Design the panel in the middle of a robot's touch-sensitive nose; 600 a year. z is from the floor, forward is −y.

- It sits in an opening of the surrounding cap, from z 102 to z 237, that wraps both corners to y −224. The nose is 500 mm wide at y −195, its sides lean in by 1° toward the front, and its corners have a radius of 62 mm. The skin is crowned at 2,600 mm radius, with its foremost point at y −305.
- Behind it stands a steel plate, 380 mm wide, 2 mm thick, front face at y −281.5. It has 8.7 mm holes at x ±120, z 125 and z 215, which must guide the nose. It is open below z 137 between x ±88, and has two windows, from x ±10 to x ±98 and from z 186 to z 236.
- At each hole a spring of 12 mm outside diameter, 17 mm long when fitted, pushes the panel forward.
- Straps behind the plate hold the panel by tapping screws.
- Travel is 2.5 mm; then it rests on the plate. Knock: 150 N.
- A light bar, 10 mm high and 408 mm long, shines through at z 167.5. Its circuit board needs 12 mm above and below that height.

One PC-ABS moulding with a 3 mm wall follows the nose and carries guides, spring seats and stops.

Four 8 mm bosses run through the plate's 8.7 mm holes. With 0.35 mm play all round they slide freely and still keep the panel in line. They end level with the plate's rear face, where the straps are screwed on. A raised ring round each boss seats its spring 17 mm from the plate.

Four level ribs, at z 113, 143, 195 and 227, end 2.5 mm ahead of the plate. They spread a knock over the plate, bridge its openings, and stay clear of the light's circuit board. The longest bridge is 176 mm, at z 113. A knock in its middle bends it by 150 × 176 / 4 = 6,600 N mm; the rib, 18 mm deep, with 20 mm of the wall then bears about 33 MPa, and PC-ABS yields at about 50 MPa. At 2.1 mm they are 0.7 of the wall's thickness, above the usual 0.5 to 0.6, so the visible face is to be checked for sink marks. They are likeliest over the four bosses: with its draft a boss's own wall grows to 3.0 mm at the root, as thick as the panel's, and the spring's ring adds about 0.7 mm beside it.

The light shows through a slot 398 by 7.5 mm, lower than the bar, so the bar is glued behind its edges between two ledges. Round the panel a 0.8 mm gap parts it from the cap.

CAD program (CadQuery, mm):

```python
"""Front panel."""

import math
import cadquery as cq

SIDES = (1, -1)


def tan(degrees):
    return math.tan(math.radians(degrees))


def paired(*points):
    """Each point and its mirror image in x."""
    return [(s * x, *rest) for x, *rest in points for s in SIDES]


HALF_W, HALF_L = 250, 305
BODY_TOP = 278
ROLL_R, ROLL_LOW, ROLL_HIGH = 40, 63, 248  # the skin rolls in below and above its upright wall
BOW_R = 2600  # the nose's crown in plan
FRONT_CORNER = 62
FRONT_SEAM = 195
WALL = 3
SIDE_DRAFT, DRAFT = 1, 0.6  # degrees, on the mouldings
PANEL_LOW, PANEL_HIGH, PANEL_END, PANEL_R, PANEL_GAP = 102, 237, 224, 22, 0.8
BEVEL_DEEP = 2.4
PANEL_BEVEL = (14, 4.5, 8)  # widths of the bevel below, above and at the ends
PANEL_EDGE = ((0, WALL + 1), (0, BEVEL_DEEP), (0.9, 1.1), (2.4, 0.25), (4.5, -0.3))  # its rounded edge: (inward, depth)
PANEL_RIBS, PANEL_RIB_T, PANEL_RIB_END = (113, 143, 195, 227), 2.1, 245  # they carry a knock to the nose plate
BUMPER_TRAVEL = 2.5  # the whole nose is the bumper: cap and panel float as one, until their posts and ribs meet the nose plate
STRAP_X = 120
SPRING_OD = 12
SPRING_L = 17
STRIP_HALF, STRIP_H, STRIP_Z = 199, 7.5, 167.5
STRIP_BEVEL = (8, 2, 6)
DIFFUSER_H = 10
BOSS_D, PILOT_D = 8, 2.8  # for 3.5 mm tapping screws
PANEL_BOSS_Z = (125, 215)  # the panel's bosses guide the nose
PANEL_BOSSES = paired(*[(STRAP_X, z) for z in PANEL_BOSS_Z])
PLATE_T = 2
END_Y = 281.5
END_HALF_W = 190
LIGHT_BOARD = (340, 24)
AHEAD = (0, -1, 0)


def nose_plan(inset=0):
    """Plan of an end cap, carried on well past its seam."""
    side = [
        (HALF_W - inset - (y - FRONT_SEAM) * tan(SIDE_DRAFT), -y)
        for y in (FRONT_SEAM - 2 * ROLL_R, HALF_L - inset + 1)
    ]
    return (
        cq.Sketch()
        .polygon([*side[::-1], *[(-x, y) for x, y in side], side[-1]])
        .push([(0, BOW_R - HALF_L)])
        .circle(BOW_R - inset, mode="i")
        .reset()
        .vertices("<Y")
        .fillet(FRONT_CORNER - inset)
        .reset()
    )


def nose(inset=0):
    """The upright part of the nose as a solid; with an inset, the room inside it."""
    return (
        cq.Workplane("XY", origin=(0, 0, ROLL_LOW))
        .placeSketch(nose_plan(inset))
        .extrude(ROLL_HIGH - ROLL_LOW)
    )


NOSE_LINE = cq.Wire.assembleEdges(nose_plan().edges("not >Y").vals())
NOSE_LENGTH = NOSE_LINE.Length()
NOSE_WAY = 1 if NOSE_LINE.positionAt(1).x > 0 else -1


def on_nose(run, z, depth):
    """The point that lies `run` along the nose from its middle, at height z, `depth` under the skin."""
    u = 0.5 + NOSE_WAY * run / NOSE_LENGTH
    inward = cq.Vector(0, 0, NOSE_WAY).cross(NOSE_LINE.tangentAt(u))
    return NOSE_LINE.positionAt(u) + inward * depth + cq.Vector(0, 0, z)


def nose_outline(low, high, half, r, depth):
    """A rounded rectangle wrapped round the nose."""
    edges, quarter = [], [(math.sin(k * math.pi / 16), math.cos(k * math.pi / 16)) for k in range(9)]
    for s, z, other in ((1, low, high), (-1, high, low)):
        edges.append(cq.Edge.makeSpline([on_nose(s * (half - r) * k / 40, z, depth) for k in range(-40, 41)]))
        edges.append(cq.Edge.makeSpline([on_nose(s * (half - r + r * a), z + s * r * (1 - b), depth) for a, b in quarter]))
        edges.append(cq.Edge.makeLine(on_nose(s * half, z + s * r, depth), on_nose(s * half, other - s * r, depth)))
        edges.append(cq.Edge.makeSpline([on_nose(s * (half - r + r * b), other - s * r * (1 - a), depth) for a, b in quarter]))
    return cq.Wire.assembleEdges(edges)


def nose_groove(low, high, half, r, bevel, edge):
    """A ring that parts the nose's wall: bevelled outside, and inside shaped by `edge`."""
    past = 1.25  # the bevel runs on past the skin
    under, over, ends = (w * past for w in bevel)
    outer = [nose_outline(low - under, high + over, half + ends, r + min(ends, (under + over) / 2), BEVEL_DEEP * (1 - past))]
    outer += [nose_outline(low, high, half, r, depth) for depth in (BEVEL_DEEP, WALL + 1)]
    inner = [nose_outline(low + step, high - step, half - step, r - step, depth) for step, depth in edge]
    straight = [inner[-1], *outer, *inner[:2]]
    faces = [f for pair in zip(straight, straight[1:]) for f in cq.Solid.makeLoft(list(pair), True).Faces()]
    if len(inner) > 2:
        faces += cq.Solid.makeLoft(inner[1:]).Faces()
    return cq.Solid.makeSolid(cq.Shell.makeShell(faces))


# The nose's wall, parted by the groove: the cap's share and the panel's
groove = nose_groove(
    PANEL_LOW,
    PANEL_HIGH,
    NOSE_LENGTH / 2 - (PANEL_END - FRONT_SEAM + 2 * ROLL_R),
    PANEL_R,
    PANEL_BEVEL,
    [(PANEL_GAP + step, depth) for step, depth in PANEL_EDGE],
)
nose_walls = nose().cut(nose(WALL)).cut(groove).solids().vals()
wall = cq.Workplane(obj=max(nose_walls, key=lambda s: s.BoundingBox().zmin))

slot = nose_groove(
    STRIP_Z - STRIP_H / 2,
    STRIP_Z + STRIP_H / 2,
    STRIP_HALF,
    STRIP_H / 2 - 0.25,
    STRIP_BEVEL,
    [(1, WALL + 1), (1, -0.6)],
)
wall = cq.Workplane(obj=max(wall.cut(slot).solids().vals(), key=lambda s: s.Volume()))

inside = nose(WALL - 0.5)

# the diffuser lies on the lower one
ledges = (
    cq.Workplane("XY", origin=(0, -HALF_L, STRIP_Z + 0.4))
    .pushPoints([(0, 0, s * (DIFFUSER_H / 2 + 0.4 + 1.6 / 2)) for s in SIDES])
    .box(LIGHT_BOARD[0], 2 * ROLL_R, 1.6)
    .intersect(inside)
    .cut(nose(WALL + 2.5))
)

edge = [(END_HALF_W, -END_Y - BUMPER_TRAVEL), (HALF_W, -PANEL_RIB_END - BUMPER_TRAVEL), (HALF_W, -HALF_L)]
rib_room = (
    cq.Workplane("XY")
    .polyline([*edge[::-1], *[(-x, y) for x, y in edge]])
    .close()
    .extrude(BODY_TOP)
    .intersect(inside)
)
taper = [(-HALF_L, PANEL_RIB_T / 2), (-PANEL_RIB_END, PANEL_RIB_T / 2 - (HALF_L - PANEL_RIB_END) * tan(DRAFT))]

# for the springs
seats = (
    cq.Workplane("XZ", origin=(0, -END_Y - SPRING_L, 0))
    .pushPoints(PANEL_BOSSES)
    .circle(SPRING_OD / 2 + 0.75)
    .circle(BOSS_D / 2 - 1)
    .extrude(WALL)
    .intersect(inside)
)

panel = wall.union(ledges).union(seats)

for z in PANEL_RIBS:
    rib = (
        cq.Workplane("YZ", origin=(0, 0, z))
        .polyline([*[(y, -t) for y, t in taper], *taper[::-1]])
        .close()
        .extrude(HALF_W, both=True)
    )
    panel = panel.union(rib.intersect(rib_room))

# Cored screw bosses that run from the nose plate to the wall
reach = 26
for x, z in PANEL_BOSSES:
    foot, ahead = cq.Vector(x, PLATE_T - END_Y, z), cq.Vector(*AHEAD)
    post = cq.Solid.makeCone(BOSS_D / 2, BOSS_D / 2 + reach * tan(DRAFT), reach, foot, ahead)
    core = cq.Solid.makeCone(PILOT_D / 2, PILOT_D / 2 - reach * tan(DRAFT), reach, foot, ahead)
    panel = panel.union(cq.Workplane(obj=post).cut(core).intersect(inside))

result = panel
```
